This shaft carries one drive wheel of a robot vacuum and turns with it at 90 rpm. Along its axis, from the inboard face of the gear case: a 5.05 mm bronze bush from 0 to 4 mm, a gear with a 4.94 mm bore from 12.1 to 16.6, a second such bush from 16.7 to 20.7, and the wheel's hub from 20.9 to 36.5, bored 4.44 mm from 28 to 31 and up to 0.15 mm wider toward its ends. The hub's inboard mouth is countersunk to 5.2 mm, 0.7 mm deep, and takes the end of a shoulder. The wheel's middle is at 29.5 mm. From 7.3 to 11.3 mm, the teeth of the preceding gear in the train pass 3.24 mm from the shaft's axis. Gear and hub are PA6, pressed on from the outboard side, and the gear needs a definite stop. The inner bush must not creep out of its seat. Worst loads are 55 N across the wheel, when the robot drops off a sill, and 0.4 N m of torque. We use 200,000 a year.

Two bushes of 5 mm and a smaller hub bore give a stepped shaft: 5 mm through bushes and gear, then 4.5 mm for the wheel. The smaller end passes the gear and the outer bush without scraping them.

Between the inner bush and the gear I add a collar 6 mm across and 7.95 mm long. It clears the preceding gear's teeth by 0.24 mm, so it must not be made larger. Its outboard face stops the gear at 12.1 mm, and its other face stands 0.15 mm from the inner bush and keeps it in.

Where the 4.5 mm end begins, 55 N acts 8.3 mm away: 457 N mm, or 51 MPa. At the outer bush it is 48 MPa. The torque adds 22 MPa of shear in the 4.5 mm end, which makes an equivalent stress of 64 MPa there. Soft C10C steel is ample, and it suits cold heading, which upsets the collar from wire instead of turning the rest away. Knurls then grip the gear and the hub. The shaft is 33 mm long with chamfered ends.

The part in build123d (millimetres):

```python
"""Axle."""

from functools import cache
from build123d import *

ADD = Mode.ADD
AXLE_D, AXLE_END_D, AXLE_SHOULDER, AXLE_L = 5, 4.5, 20.2, 33
COLLAR = (6, 3.65, 7.95)


def outline(points, r=0):
    with BuildSketch() as s:
        Polygon(*points, align=None)
        if r:
            fillet(s.vertices(), r)
    return s.sketch


def turned(profile, mode=ADD, at=(0, 0)):
    """Revolves a profile of (radius, height) points about an upright axis."""
    with BuildPart() as p:
        revolve(Plane.XZ * outline(profile), Axis.Z)
    return add(Pos(*at) * Rot(0, 0, 90) * p.part, mode=mode)


def axle_profile():
    r, end, (d, z, width) = AXLE_D / 2, AXLE_END_D / 2, COLLAR
    return [(0, 0), (r - 0.4, 0), (r, 0.4), (r, z), (d / 2, z), (d / 2, z + width), (r, z + width), (r, AXLE_SHOULDER), (end, AXLE_SHOULDER + 0.5), (end, AXLE_L - 0.5), (end - 0.4, AXLE_L), (0, AXLE_L)]


@cache
def make_axle():
    """Knurled under its gear and in the wheel; its collar is the gear's stop and keeps the inner bush in, as the wheel does the outer.

    The knurls are left off. z = 0 is the shaft's inboard end, 0.5 mm outboard of the gear case's inboard face; +z points outboard.
    """
    with BuildPart() as p:
        turned(axle_profile())
    return p.part


result = make_axle()
```
